This bracket holds the swivelling nose wheels of a lawn mower under its plastic deck. 6,000 a year; wet grass and grit.

Datum: the swivel axis, at the level of the deck bosses' lower ends. y runs to the rear, z up, in mm.
- Deck bosses, about 10 in diameter, at x ±58, y 2 and y 67, for 4.2 mm tapping screws driven from below.
- Two flanged bushes, 12 outside and 10 long including a 1 mm flange, carry the stem. Their flanges seat at z −24 and z +18, and they must be in line.
- A 250 N kerb knock acts rearward on the wheels' axle at z −62.
- The tyres sweep the ring from 22 to 86 radius, up to z −13.
- About 30 is free above the datum near the axis. Beside the bosses the deck's ribs come down to z +3.

The kerb knock makes 250 N × 62 mm = 15.5 N m at the deck. Over the 65 mm between screw rows that is 238 N, or about 120 N for each screw of a pair. The bushes work harder: with 34 mm between their middles, the lower one sees about 560 N.

PA6-GF30 is stiff enough to do this as one moulding. A 3 mm plate carries a 42 mm long socket, and a rib above and below the plate runs from the socket to each screw. The lower ribs start about 10 mm deep at the socket and taper outwards, so they stay above the sweeping tyres.

Collars 2 mm high fit round the deck's bosses, so the bracket finds its place and the screws are relieved of side load. The 12 mm bore is moulded, then reamed through in one pass to put both bush seats in line.

The model, in FreeCAD:

```python
"""Caster bracket. The origin is on the swivel axis at ground level, so the brief's datum is at z = 111.

SWIVEL_Y and BRACKET_Y count from the mower's rear axle.
"""

import math
import FreeCAD as App
import Part
from FreeCAD import Vector

SIDES = (1, -1)
DRAFT = 1
FINE_DRAFT = 0.6
WALL = 3
RIB_T = 2.2
SWIVEL_Y = -387
SOCKET_Z, BUSH = (87, 129), (12, 18, 10)  # bush: outside, flange, length
BRACKET_Z = 108
BRACKET_BOSS = 10
BRACKET_X, BRACKET_Y = 58, (-385, -320)  # outside the tyres, where a straight driver passes
BRACKET_HOLES = [(s * BRACKET_X, y) for y in BRACKET_Y for s in SIDES]


def tan(degrees):
    return math.tan(math.radians(degrees))


def post(at, d, height, draft=DRAFT):
    """A drafted boss or cored hole, d across at its root; a negative height hangs down."""
    tip = d / 2 - abs(height) * tan(draft)
    return Part.makeCone(d / 2, tip, abs(height), at, Vector(0, 0, height))


def rib(a, b, root, tip, thick=RIB_T, draft=FINE_DRAFT):
    """A drafted rib from a to b in plan; root and tip are its heights at the two ends."""
    side = (b - a).normalize().cross(Vector(0, 0, 1))
    ends = []
    for p, z0, z1 in zip((a, b), root, tip):
        thin = thick / 2 - abs(z1 - z0) * tan(draft)
        points = [p + Vector(0, 0, z) + side * w for z, w in ((z0, thick / 2), (z1, thin), (z1, -thin), (z0, -thick / 2))]
        ends.append(Part.makePolygon(points + points[:1]))
    return Part.makeLoft(ends, True, True)


low, high = SOCKET_Z
top, holes = BRACKET_Z + WALL, [(x, y - SWIVEL_Y) for x, y in BRACKET_HOLES]

(x, front), _, (_, rear), _ = holes
outline = [(x + 8, front - 13), (x + 8, rear + 8), (x - 6, rear + 8), (0, 24), (6 - x, rear + 8), (-x - 8, rear + 8), (-x - 8, front - 13)]
points = [Vector(px, py, BRACKET_Z) for px, py in outline]
plate = Part.Face(Part.makePolygon(points + points[:1])).extrude(Vector(0, 0, WALL))
plate = plate.makeFillet(6, [e for e in plate.Edges if e.BoundBox.ZLength > WALL / 2])

centre = Vector(0, 0, BRACKET_Z)
adds = [
    post(centre, 19, low - BRACKET_Z, FINE_DRAFT),
    post(centre, 19, high - BRACKET_Z, FINE_DRAFT),
]
# A rib over and under the plate runs to each screw
for hx, hy in holes:
    hole = Vector(hx, hy, 0)
    end = hole * (1 - 9 / hole.Length)
    adds.append(rib(Vector(0, 0, 0), end, (top - 1, top - 1), (high + 1, top + 1), WALL))
    adds.append(rib(Vector(0, 0, 0), end, (BRACKET_Z + 1, BRACKET_Z + 1), (BRACKET_Z - 12, BRACKET_Z - 1), WALL))

cuts = [
    Part.makeCylinder(12, 2, Vector(0, 0, high)),
    Part.makeCylinder(BUSH[0] / 2, high - low, Vector(0, 0, low)),
]
# Collars find the ends of the deck's bosses
for hx, hy in holes:
    adds.append(post(Vector(hx, hy, top), BRACKET_BOSS + 4.6, 2))
    cuts.append(post(Vector(hx, hy, top), BRACKET_BOSS + 0.2, 2, -15))
    cuts.append(Part.makeCylinder(2.4, WALL, Vector(hx, hy, BRACKET_Z)))

bracket = plate
for shape in adds:
    bracket = bracket.fuse(shape)
bracket = bracket.removeSplitter()
for shape in cuts:
    bracket = bracket.cut(shape)

result = bracket.removeSplitter()
Part.show(result)
```
